- The face of a small toy rabbit, seen mainly from the front; it must read as a rabbit with ears, eyes, nose and mouth.
- Datum: the middle of the face's back, at the height of its two fixing screws.
- It fixes to an upright lug on the toy's deck. The lug's front is 6 mm behind the datum plane and it is 2 mm thick, with 2.3 mm slots, open at the top, at 7.5 mm either side of the middle. Screws, 2 × 8 self-tapping, come from behind.
- The deck's front edge is 0.2 mm behind the datum plane; its underside is 9 mm below the datum.
- Room: 42 mm to each side, 80 mm upward.
- Load: a finger pushes one ear backward with 10 N, 51 mm above the datum and 23 mm to the side.
- Indoor use by children of eight and up; 30,000 a year.

Everything that makes the rabbit's face can be relief on a flat plate, so I mould it in ABS, 2.9 mm thick, parted on its back. Eyes and nose stand proud, and mouth and ears are sunk. All of it leaves the mould in one direction, and the gate hides under the chin. A 1 mm recess behind the face saves plastic.

The ear push decides the strength. At its deepest the ear's hollow leaves 1.2 mm. This floor begins 35 mm above the datum. Even if the whole 20 mm width were that thin there, 10 N × 16 mm would give 33 MPa, which ABS takes.

Two 5 mm bosses reach back to the lug, with 7 mm pilots for the 6 mm of screw that enters. The push also tries to tip the head over backward on these bosses. An 18 mm rib behind the nose's lower tip reaches nearly 3 mm under the deck and is pressed up against it, which relieves the screws. It also keeps the head from lifting out of the lug's open slots. How the two share the load needs a test.

The model, in build123d:

```python
"""Head. Its back lies on z = 0."""

from math import radians, tan
from build123d import *

DRAFT = 1
RIB_DRAFT = 0.6
PLAY = 0.2  # the pilots' lead-in, and the gap between nose and mouth
LEAD_IN = 0.3
SLIP = 0.05  # added to the pilots' diameter
SCREW_L = 8
PILOT_D = 1.6
LUG_T = 2  # what a screw clamps
PILOT_L = SCREW_L - LUG_T + 1
HEAD_Z = 43
HEAD_T = 2.9
HEAD_EDGE_R = 0.6
CHEEK = [(0, -26), (10, -24.2), (17.3, -19.8), (22.6, -12.8), (25.3, -3), (24.3, 7), (20.6, 16), (16, 22.3)]
EAR_OUTER = [(20.5, 27.4), (23.8, 32), (26.2, 41), (28, 51), (28.8, 57.4)]
EAR_INNER = [(26.6, 60.4), (23, 58.7), (15.3, 52.2), (8.4, 43.6), (3.9, 35), (2.3, 26.9)]
EAR_HOLLOW = [(26.2, 57.2), (25.3, 49), (22.3, 38.5), (17.8, 29), (12.8, 25.6), (8, 27.6), (5.8, 33), (9.4, 42), (17.6, 51.6)]
EAR_HOLLOW_MID, EAR_HOLLOW_DEPTH = (15, 38), 1.7
EYE_AT, EYE_SIZE, EYE_SINK, EYE_RISE = (9.8, 8.7), (4.3, 6.6), 0.6, 0.5
PUPIL_AT, PUPIL_D, PUPIL_RING = (9.1, 7), 2.2, 0.7
NOSE = [(0, 2.4), (3.2, 2.3), (4.3, 0.6), (2.6, -2), (0, -3.2)]
NOSE_Z, NOSE_RISE = -6.8, 1.4
SMILE_END, SMILE_LOW, SMILE_DEPTH, SMILE_W = (10.3, -12.6), -16.8, 0.7, 0.9
LIP = [(6.5, -14.7), (3, -15.3), (1, -14.7), (SMILE_W / 2, -13)]
NECK_X, NECK_Z, NECK_L, NECK_D = 7.5, 43, 6, 5  # two bosses behind the face, high enough for a straight driver to pass over the deck's bosses
BACK_RECESS_D, BACK_RECESS = 46, 1  # cores out the face from behind
CHIN_RIB = (18, 1.4, 3)  # hooks under the deck
DECK_Z = 34
SIDES = (-1, 1)  # right, left


def boss(diameter, start, end, draft=DRAFT):
    """A round boss or core pin on the Z axis, of that diameter at start, that tapers toward end."""
    tip = diameter / 2 - abs(end - start) * tan(radians(draft))
    return Solid.make_cone(diameter / 2, tip, abs(end - start), Plane((0, 0, start), z_dir=(0, 0, end - start)))


def bore(diameter, mouth, end, lead_in=LEAD_IN, draft=0):
    """A hole on the Z axis with a chamfered mouth."""
    place = Plane((0, 0, mouth), z_dir=(0, 0, end - mouth))
    hole = boss(diameter, mouth, end, draft) if draft else Solid.make_cylinder(diameter / 2, abs(end - mouth), place)
    return hole + Solid.make_cone(diameter / 2 + lead_in, diameter / 2 - lead_in, 2 * lead_in, place)


def pilot(mouth, end):
    """The hole in which a screw cuts its thread."""
    return bore(PILOT_D + SLIP, mouth, end, PLAY, RIB_DRAFT)


def corners_near(sketch, points):
    return [sketch.vertices().sort_by_distance((*point, 0))[0] for point in points]


def leaf(points, centre, size, z):
    """A closed smooth outline, shrunk about centre, at that height."""
    spots = [Vector(centre[0] + (x - centre[0]) * size, centre[1] + (y - centre[1]) * size, z) for x, y in points]
    return Wire([Edge.make_spline(spots, periodic=True)])


with BuildPart() as head:
    with BuildSketch() as outline:
        with BuildLine():
            Spline(*CHEEK, tangents=((1, 0), (-0.68, 0.73)))
            Spline(CHEEK[-1], *EAR_OUTER, *EAR_INNER)
            Line(EAR_INNER[-1], (0, EAR_INNER[-1][1]))
            mirror(about=Plane.YZ)
        make_face()
        fillet(corners_near(outline, [(side * x, y) for side in SIDES for x, y in (CHEEK[-1], EAR_INNER[-1])]), HEAD_EDGE_R)
    extrude(amount=HEAD_T)
    fillet(head.edges().group_by(Axis.Z)[-1], HEAD_EDGE_R)
    for side in SIDES:
        hollow = [(side * x, y) for x, y in EAR_HOLLOW]
        middle = (side * EAR_HOLLOW_MID[0], EAR_HOLLOW_MID[1])
        add(Solid.make_loft([leaf(hollow, middle, size, HEAD_T - depth * EAR_HOLLOW_DEPTH) for size, depth in ((1.02, -0.1), (0.76, 0.62), (0.25, 1))]), mode=Mode.SUBTRACT)
        eye = (side * EYE_AT[0], EYE_AT[1])
        with BuildSketch(Plane.XY.offset(HEAD_T)):
            with Locations(eye):
                Ellipse(*EYE_SIZE)
        extrude(amount=-EYE_SINK, mode=Mode.SUBTRACT)
        for size, rise in ((0.92, 0), (0.7, 0.62), (0.2, 1)):
            with BuildSketch(Plane.XY.offset(HEAD_T - EYE_SINK + rise * (EYE_SINK + EYE_RISE))):
                with Locations(eye):
                    Ellipse(EYE_SIZE[0] * size, EYE_SIZE[1] * size)
        loft()
        with Locations((side * PUPIL_AT[0], PUPIL_AT[1])):
            add(boss(PUPIL_D + 3 * PUPIL_RING, HEAD_T + 2 * EYE_RISE, HEAD_T, 25), mode=Mode.SUBTRACT)
            add(boss(PUPIL_D, HEAD_T, HEAD_T + EYE_RISE, 25))
    with BuildSketch(Plane.XY.offset(HEAD_T)):  # mouth
        with BuildLine():
            ThreePointArc((-SMILE_END[0], SMILE_END[1] - SMILE_W / 2), (0, SMILE_LOW), (SMILE_END[0], SMILE_END[1] - SMILE_W / 2))
            for side in SIDES:
                corner = (side * (SMILE_END[0] - SMILE_W / 2), SMILE_END[1] + SMILE_W / 4)
                Line((side * SMILE_END[0], SMILE_END[1] - SMILE_W / 2), corner)
                Spline(corner, *[(side * x, y) for x, y in LIP])
                Polyline((side * LIP[-1][0], LIP[-1][1]), (side * LIP[-1][0], NOSE_Z + NOSE[-1][1] - PLAY), (0, NOSE_Z + NOSE[-1][1] - PLAY))
        make_face()
    extrude(amount=-SMILE_DEPTH, mode=Mode.SUBTRACT)
    nose = [(x, y + NOSE_Z) for x, y in NOSE + [(-x, y) for x, y in NOSE[-2:0:-1]]]
    add(Solid.make_loft([leaf(nose, (0, NOSE_Z), size, HEAD_T + rise * NOSE_RISE) for size, rise in ((1.02, -0.1), (0.8, 0.6), (0.3, 1))]))
    add(boss(BACK_RECESS_D, 0, BACK_RECESS, 60), mode=Mode.SUBTRACT)
    with Locations((NECK_X, NECK_Z - HEAD_Z), (-NECK_X, NECK_Z - HEAD_Z)):
        add(boss(NECK_D, BACK_RECESS, -NECK_L))
        add(pilot(-NECK_L, PILOT_L - NECK_L), mode=Mode.SUBTRACT)
    with BuildSketch(Plane.XY.offset(BACK_RECESS)):
        with Locations((0, DECK_Z - HEAD_Z - CHIN_RIB[1] / 2)):
            Rectangle(*CHIN_RIB[:2])
    extrude(amount=-CHIN_RIB[2] - BACK_RECESS, taper=RIB_DRAFT)

result = head.part
```
